A piston moves this piece 12 mm along a gripper's centre line, and it must move three jaws 5 mm each, outward going forward and inward going back. Heights count from the jaws' underside, with the jaws open and this piece fully forward.

- Jaws, 120° apart: slanted T-slot 14.4 mm wide and 4 deep, mouth 7.4 mm between 4 mm lips. The slot's floor leans 22.6°, 19 mm from the centre at height 17.5, further out below.
- Housing: three flat noses midway between the jaws, 13 mm from the centre, height −5 to 18; they guide this piece.
- Room for the head when forward: height 7 to 18, 25 mm out.
- Piston: 16 mm pilot bore, floor at −17.5; an M8 screw enters 12.5 mm.
- Rod seal for 16 mm at height −8; the rod passes a 16.2 mm hole.
- Force: up to 4.9 kN forward. Greased.
- It enters from the front, over the jaws. 500 a year.

At the rear end of the stroke only 5.5 mm of hook height is still in the jaw. There each ramp carries up to 4,940 / 3 / sin 22.6° = 4.3 kN on about 83 mm², some 50 N/mm² sliding in grease. That calls for hard, ground faces: 16MnCr5, turned, milled on an indexer, case-hardened all over but for the M8 thread, which is masked so that its flanks stay tough, and ground on stem, pads and ramps.

The head is 10 mm high with three arms 14 mm wide. Two grooves behind each ramp leave a 7 mm neck and a 3.94 mm T-head, so the same arm pushes the jaw out and pulls it in. Square to the ramp, the play in the slot is 0.03 mm on each face.

Between the arms lie three flat pads, 12.97 mm from the centre, which slide on the noses. Arms and pads meet in 3 mm fillets. A 0.6 mm chamfer round the foot helps the hooks find their slots.

The stem is 15.97 mm across and 25 mm long, with a 20° lead-in for the seal and an M8 thread 16 mm deep.

CAD program (build123d, mm):

```python
"""Wedge. Its first arm points along +x and z runs forward; its origin is where the stem leaves the head, at height 7.5 with the jaws open.

WEDGE_Z and base_z count from a level 32 mm behind the jaws' underside.
"""

from math import atan2, cos, degrees, radians, sin, tan
from build123d import *

PITCH = {2.5: 0.45, 3: 0.5, 4: 0.7, 5: 0.8, 6: 1.0, 8: 1.25}
TAP_DRILL = {2.5: 2.05, 3: 2.5, 4: 3.3, 5: 4.2, 6: 5.0, 8: 6.8}
EDGE = 0.3
JAW_STROKE = 5
PISTON_STROKE = 12
RAMP_ANGLE = degrees(atan2(JAW_STROKE, PISTON_STROKE))
JAW_W = 18
WEDGE_Z, WEDGE_H, RAMP_TOP, WEDGE_REACH, WEDGE_LEAD = 39.5, 10, 19, 22.5, 0.6
HOOK_W, HOOK_T, NECK_W, LIP_T = 14, 4, 7, 4
HOOK_PLAY = 0.03
LIP_GAP = 0.5
WEDGE_FILLET = 3
STEM_D, STEM_PLAY, STEM_L, STEM_LEAD, STEM_LEAD_ANGLE = 16, 0.03, 25, 1.5, 20
STEM_M = 8
STEM_THREAD = 16
NOSE_R = 13
PAD_PLAY = 0.03


def polar(radius, angle):
    return radius * cos(radians(angle)), radius * sin(radians(angle))


def from_rear(radius, angle, z=0):
    """A place whose z axis points to the rear."""
    return Location((*polar(radius, angle), z), (180, 0, 0))


def ramp(base_z):
    """Across the ramp of the jaw on +x, for a piece whose origin is at base_z: x leaves the ramp, z runs up along it."""
    return Plane((RAMP_TOP, 0, WEDGE_Z + WEDGE_H - base_z), x_dir=(cos(radians(RAMP_ANGLE)), 0, sin(radians(RAMP_ANGLE))),
                 z_dir=(-sin(radians(RAMP_ANGLE)), 0, cos(radians(RAMP_ANGLE))))


def drill_depth(m, thread):
    """A blind hole is drilled 1.5 pitches and a little deeper than it is tapped."""
    return round(thread + 1.5 * PITCH[m] + 0.1, 1)


def tapped_hole(m, thread):
    Hole(m / 2, thread)
    Hole(TAP_DRILL[m] / 2, drill_depth(m, thread))


with BuildPart() as wedge:
    with BuildSketch() as star:
        with PolarLocations(WEDGE_REACH / 2, 3):
            Rectangle(WEDGE_REACH, HOOK_W)
        RegularPolygon(NOSE_R - PAD_PLAY, 3, major_radius=False)
        with PolarLocations(WEDGE_REACH, 3):
            Rectangle(WEDGE_REACH, HOOK_W, align=(Align.MIN, Align.CENTER), mode=Mode.SUBTRACT)
        fillet(star.vertices().sort_by_distance((0, 0, 0))[:6], WEDGE_FILLET)
    extrude(amount=WEDGE_H)

    # Lead-in at the foot of hooks and pads
    chamfer(wedge.edges().group_by(Axis.Z)[0], WEDGE_LEAD)
    chamfer(wedge.edges().group_by(Axis.Z)[-1], EDGE)

    # On each arm the ramp, and behind it two grooves for the jaw's lips
    for angle in (0, 120, 240):
        with BuildSketch(Rot(0, 0, angle) * ramp(WEDGE_Z).location):
            with Locations((-HOOK_PLAY, 0)):
                Rectangle(WEDGE_H, 2 * HOOK_W, align=(Align.MIN, Align.CENTER))
            with Locations(*[(HOOK_PLAY - HOOK_T, side * (NECK_W + JAW_W / 2) / 2) for side in (-1, 1)]):
                Rectangle(LIP_T + LIP_GAP + HOOK_PLAY, JAW_W / 2, align=(Align.MAX, Align.CENTER))
        extrude(amount=2 * WEDGE_H, both=True, mode=Mode.SUBTRACT)

    # Stem, with a lead-in for its seal
    stem = (STEM_D - STEM_PLAY) / 2
    with BuildSketch(Plane.XZ):
        Polygon((0, 0), (0, -STEM_L), (stem - STEM_LEAD * tan(radians(STEM_LEAD_ANGLE)), -STEM_L),
                (stem, STEM_LEAD - STEM_L), (stem, 0), align=None)
    revolve(axis=Axis.Z)
    with Locations(from_rear(0, 0, -STEM_L)):
        tapped_hole(STEM_M, STEM_THREAD)

result = wedge.part
```
